A foot pedal releases the latch of a boat-deck mount. Datum: its pivot, a 10 mm pin across the mount, with x forward and z up. The mount's inner walls are 156 mm apart. Its floor is 26 mm below the pivot and ends at x = -17; the deck is 32 mm below. A second 10 mm pin, at x = 9.1 and z = 32.8 with the pedal up, pulls a link whose outer faces are 134.6 mm apart. The pedal swings 31 degrees, rear end down, and the link resists with up to 150 N at the end. A display cover spans the full width from x = -30 forward, its underside at z = 48.8. An electronics box and a 17 mm battery cable lie between the walls, so the middle must stay open there. Wet boots, sun and salt. We build 4,000 a year.

The open middle decides the shape: a tread behind the display cover, and two cheeks that run forward beneath it to the pins. I mould it in one piece in PA6-GF30, stiff enough for a boot and free of rust.

The cheeks are 4.4 mm thick and run just inside the walls, outside the link. Their tops stay below z = 48.8 through the whole swing. Both pin holes are 10.2 mm, for free turning.

The tread is about 152 mm wide and ends some 99 mm behind the pivot. At mid-tread, with the pedal down, the foot's lever is about 87 mm, and the link's is about 31 mm, so 150 N at the link asks for 150 x 31 / 87 = 53 N. The tread's wall is 3.5 mm, with five 2.4 mm ribs below it at 24 mm spacing; a thicker plate would sink and cool slowly. Inside corners between walls have a radius of half the wall.

With the pedal down, the tread's top slopes about 15 degrees to the rear, and a wet boot would slide off a smooth one. So seven grip ridges run from side to side, about 1 mm high, 2 mm wide and 8 mm apart. Their sides stand upright, with 3 degrees of draft for the mould's upward pull; square to the sloping tread, their front sides would catch in the mould.

The part in CadQuery (millimetres):

```python
"""Pedal, drawn up. The origin is on the deck, 356 mm ahead of the pivot and 32 mm below it; x is forward, z up."""

import math
import cadquery as cq

ROOT = 0.7  # the radius at the root of a moulded rib or small boss; inside corners between walls have half the wall
PEDAL_PIVOT = (-356, 32)
PEDAL_PIN_D = 10
CRANK = 34
PEDAL_SWING = 31
CRANK_PIN = (PEDAL_PIVOT[0] + CRANK * math.sin(math.radians(PEDAL_SWING / 2)), PEDAL_PIVOT[1] + CRANK * math.cos(math.radians(PEDAL_SWING / 2)))
PEDAL_HALF, PEDAL_CHEEK, PEDAL_WALL, PEDAL_LIP = 77.2, 4.4, 3.5, -388
PEDAL_TOP = [(-472, 0), (-300, 0), (-300, 30), (-331, 58), (-341, 77, 7), (PEDAL_LIP, 74, 2), (-390, 86, 2), (-450, 103, 4)]
PEDAL_UNDER = [(-520, -20), (-280, -20), (-280, 66), (-333, 66), (-344, 19, 8), (-391, 22, 10), (-450, 78, 2), (-520, 78)]


def slope(degrees):
    return math.tan(math.radians(degrees))


def inset(corners, by, least):
    """Corners that run anticlockwise, moved in by so much; a rounded one keeps the least radius."""
    points, moved = [cq.Vector(c[0], c[1]) for c in corners], []
    for k, (p, corner) in enumerate(zip(points, corners)):
        a, b = (p - points[k - 1]).normalized(), (points[(k + 1) % len(points)] - p).normalized()
        q = p + cq.Vector(-a.y - b.y, a.x + b.x) * (by / (1 + a.dot(b)))
        r = corner[2] if len(corner) > 2 else 0
        moved.append((q.x, q.y, r and max(r - math.copysign(1, a.cross(b).z) * by, least)))
    return moved


def across(corners, half):
    """A side view with corners (x, z) or (x, z, radius), drawn out to both sides."""
    points, turns = [cq.Vector(c[0], c[1]) for c in corners], []
    for k, (p, corner) in enumerate(zip(points, corners)):
        a, b, r = (points[k - 1] - p).normalized(), (points[(k + 1) % len(points)] - p).normalized(), corner[2] if len(corner) > 2 else 0
        half_angle = a.getAngle(b) / 2
        turns.append((p + a * (r / math.tan(half_angle)), p + (a + b).normalized() * (r / math.sin(half_angle) - r), p + b * (r / math.tan(half_angle))) if r else (p,))
    profile = cq.Workplane("XZ", origin=(0, half, 0)).moveTo(turns[-1][-1].x, turns[-1][-1].y)
    for turn in turns:
        profile = profile.lineTo(turn[0].x, turn[0].y)
        if len(turn) > 1:
            profile = profile.threePointArc(turn[1], turn[2])
    return profile.close().extrude(2 * half)


def prism(x, y, z0, z1, draft):
    """A block over the ranges x and y at z0, drawn to z1 and narrowing by the draft."""
    length, width, narrowing = x[1] - x[0], y[1] - y[0], 2 * abs(z1 - z0) * slope(draft)
    return (
        cq.Workplane("XY", origin=(sum(x) / 2, sum(y) / 2, z0))
        .rect(length, width)
        .workplane(offset=z1 - z0)
        .rect(length - narrowing, width - narrowing)
        .loft(ruled=True)
    )


def inside_corners(body):
    """The edges at which two faces meet in a sharp inside corner."""
    solid, corners = body.val(), []
    for edge in body.edges().vals():
        middle = edge.positionAt(0.5)
        normals = [face.normalAt(middle) for face in edge.ancestors(solid, "Face").Faces()]
        a, b = normals[0], normals[-1]
        # a step along one normal and against the other ends in material only at an inside corner
        if a.cross(b).Length > 0.1 and solid.isInside(middle + (a - b) * 0.01):
            corners.append(edge)
    return body.newObject(corners)


def pedal_body(cheek=0, wall=0):
    half = PEDAL_HALF - cheek
    return across(inset(PEDAL_TOP, wall, 0.6 * wall), 90).intersect(prism((-500, -290), (-half, half), -5, 110, 0.55))


inner = PEDAL_HALF - PEDAL_CHEEK
pedal = (
    pedal_body()
    .cut(pedal_body(PEDAL_CHEEK, PEDAL_WALL))
    .cut(prism((PEDAL_LIP + 0.5, -290), (-inner, inner), -5, 110, 0.55))
    .cut(across(PEDAL_UNDER, 90))
)
pedal = inside_corners(pedal).fillet(PEDAL_WALL / 2)

under_tread = across([(-452, 86), (-391, 76), (-392, 85), (-448.5, 100.5)], 90)
for y in range(-48, 49, 24):
    pedal = pedal.union(prism((-460, -380), (y - 1.2, y + 1.2), 104, 70, 0.5).intersect(under_tread))
pedal = (
    inside_corners(pedal)
    .filter(lambda e: e.geomType() != "LINE" or abs(e.tangentAt(0.5).y) < 0.999)
    .fillet(ROOT)
)

(x0, z0, _), (x1, z1, _) = PEDAL_TOP[-2:]  # the tread's top, front and rear
for x in range(-442, -393, 8):  # grip for wet boots; upright, so that the mould lifts off
    z = z0 + (x - x0) * (z1 - z0) / (x1 - x0)
    pedal = pedal.union(prism((x - 1, x + 1), (-74, 74), z - 0.5, z + 1, 3))

pins = (
    cq.Workplane("XZ", origin=(0, 90, 0))
    .pushPoints([PEDAL_PIVOT, CRANK_PIN])
    .circle((PEDAL_PIN_D + 0.2) / 2)
    .extrude(180)
)
result = pedal.cut(pins)
```
